Four suspension pins and three support tubes stick out from the hull on the left of a tracked carrier, through the belt's loop. This beam ties their outer ends together and can be taken off to change the belt.

Datum: the rearmost pin's axis; y forward, z up. All the ends lie in one upright plane.
- Pins: 20 mm round, M14 thread, at y = 0, 200, 400 and 600 mm, z = 0. They sit loosely in their sockets, so their outer ends can shift by a few millimetres until they are screwed to the beam.
- Support tubes: 36 mm square end plates with M10 threads, at (-285, 38.5), (-202, 38.5) and (400, 44). They need flat seats. Their threads are drilled after welding, from a jig on the pins' sockets.
- Three posts are fixed for good to the beam's outer face, around y = -580 to -436, 50 to 206 and 545 to 622 mm.
- The moving belt's edge is 26.7 mm inboard of the pins' ends.
- Loads: 0.5 kN from each pin, and 3 kN upward from the two rear tubes together after a blow.
- Mud, stones and stumps. 300 a year.

What decides the section is the narrow gap to the belt. A closed tube would have to hold the screws through both walls, so I fold a shallow channel from 2.28 mm S235, with its flanges toward the hull. They are 19 mm deep over the web, which leaves 10 mm to the belt.

The web is 92 mm high, so the highest end plate still sits on flat metal with 3 mm to spare below the bend. It is 1,202 mm long, from 580 mm behind the datum to 622 mm ahead, and so reaches all three posts.

The 3 kN acts between the rear and middle posts, which are 486 mm apart: about 300 Nm. Through a tube's hole, and with the bends rounded, the section modulus is 5,900 mm³, so the stress is 51 MPa; S235 yields at 235.

Laser-cut holes, 14.5 mm for the pins and 11 mm for the tubes, leave 0.25 and 0.5 mm of play each way. That is enough, because the pins' ends can shift and the tubes' threads are drilled from the jig. The posts are welded to the outer face, and the frame is then painted.

The model, in build123d:

```python
"""Left lower beam. x = 0 is the web's outer face, with the hull toward +x; the rearmost pin's axis lies at y = -60, z = 162."""

from math import acos, radians, sin, tan
from build123d import *

THIN = 1.52
FLOOR = 1.9
SHEET = 2.28
STOUT = 3.04
BEND = {THIN: 1.6, FLOOR: 2, SHEET: 2.5, STOUT: 3.2}
CLEAR = {3: 3.4, 4: 4.5, 5: 5.5, 6: 6.6, 8: 9, 10: 11, 14: 14.5, 16: 17}
BEAM_Z, BEAM_Y, BEAM_FLANGE = (140, 232), (-640, 562), 19
BAND, CLEAT = 7, (16, 7, 25)  # root, tip, height
TYRE_SQUEEZE = 1
BELT_FLOOR = CLEAT[2] + BAND - TYRE_SQUEEZE
WHEEL_R = 65
IDLER_R = 125
PIVOT_Y = [540 - 200 * k for k in range(4)]
ARM = 115
ARM_DROOP = 35
WHEEL_Z = BELT_FLOOR + WHEEL_R
PIVOT_Z = WHEEL_Z + ARM * sin(radians(ARM_DROOP))
PIVOTS = [(y, PIVOT_Z) for y in PIVOT_Y]
IDLER_Z = BELT_FLOOR + IDLER_R
GUIDE = (50.8, 50.8, 2.7)
OUTRIGGER = (38.1, 38.1, 2.1)
OUTRIGGERS = [(y, IDLER_Z + (GUIDE[1] + OUTRIGGER[1]) / 2) for y in (-345, -262)] + [(PIVOT_Y[1], 206)]


def path(points, closed=False):
    """A wire through corners (x, y) or (x, y, radius)."""
    corners, edges, marks = [Vector(p[0], p[1]) for p in points], [], []
    for k, (p, at) in enumerate(zip(points, corners)):
        if len(p) < 3 or not p[2]:
            marks.append([at])
            continue
        a, b = (corners[k - 1] - at).normalized(), (corners[(k + 1) % len(points)] - at).normalized()
        half = acos(a.dot(b)) / 2
        marks.append([at + a * (p[2] / tan(half)), at + (a + b).normalized() * (p[2] / sin(half) - p[2]), at + b * (p[2] / tan(half))])
    for k, mark in enumerate(marks):
        if len(mark) == 3:
            edges.append(Edge.make_three_point_arc(*mark))
        if closed or k + 1 < len(marks):
            edges.append(Edge.make_line(mark[-1], marks[(k + 1) % len(marks)][0]))
    return Wire(edges)


def outline(points):
    """The face inside corners (x, y) or (x, y, radius), looking up."""
    turning = sum(a[0] * b[1] - b[0] * a[1] for a, b in zip(points, [*points[1:], points[0]]))
    return Face(path(points if turning > 0 else points[::-1], closed=True))


def folded(points, t, side=1):
    """The section of a bent sheet. One face runs through the points, and the metal lies to its left (1) or right (-1)."""
    ways = [(Vector(*b[:2]) - Vector(*a[:2])).normalized() for a, b in zip(points, points[1:])]
    near, far = [], []
    for p, a, b in zip(points, [ways[0], *ways], [*ways, ways[-1]]):
        across = Vector(-(a + b).Y, (a + b).X) * (side * t / (1 + a.dot(b)))
        r, turn = p[2] if len(p) > 2 else BEND.get(t), a.cross(b).Z * side
        radii = (0, 0) if abs(turn) < 1e-9 else (r + t, r) if turn > 0 else (r, r + t)
        near.append((p[0], p[1], radii[0]))
        far.append((p[0] + across.X, p[1] + across.Y, radii[1]))
    return outline(near + far[::-1])


def holes(d, points, plane=Plane.XY, depth=None):
    """Holes square to a plane: right through, or to that depth on each side of it."""
    with Locations(plane), Locations(*points):
        Hole(d / 2, depth)


def make_right_lower_beam():
    with BuildPart() as p:
        channel = folded([(-BEAM_FLANGE, BEAM_Z[0]), (0, BEAM_Z[0]), (0, BEAM_Z[1]), (-BEAM_FLANGE, BEAM_Z[1])], SHEET)
        extrude(Plane.XZ.offset(-BEAM_Y[1]) * channel, BEAM_Y[1] - BEAM_Y[0])
        holes(CLEAR[14], PIVOTS, Plane.YZ)
        holes(CLEAR[10], OUTRIGGERS, Plane.YZ)
    return p.part


result = mirror(make_right_lower_beam(), Plane.YZ)
```
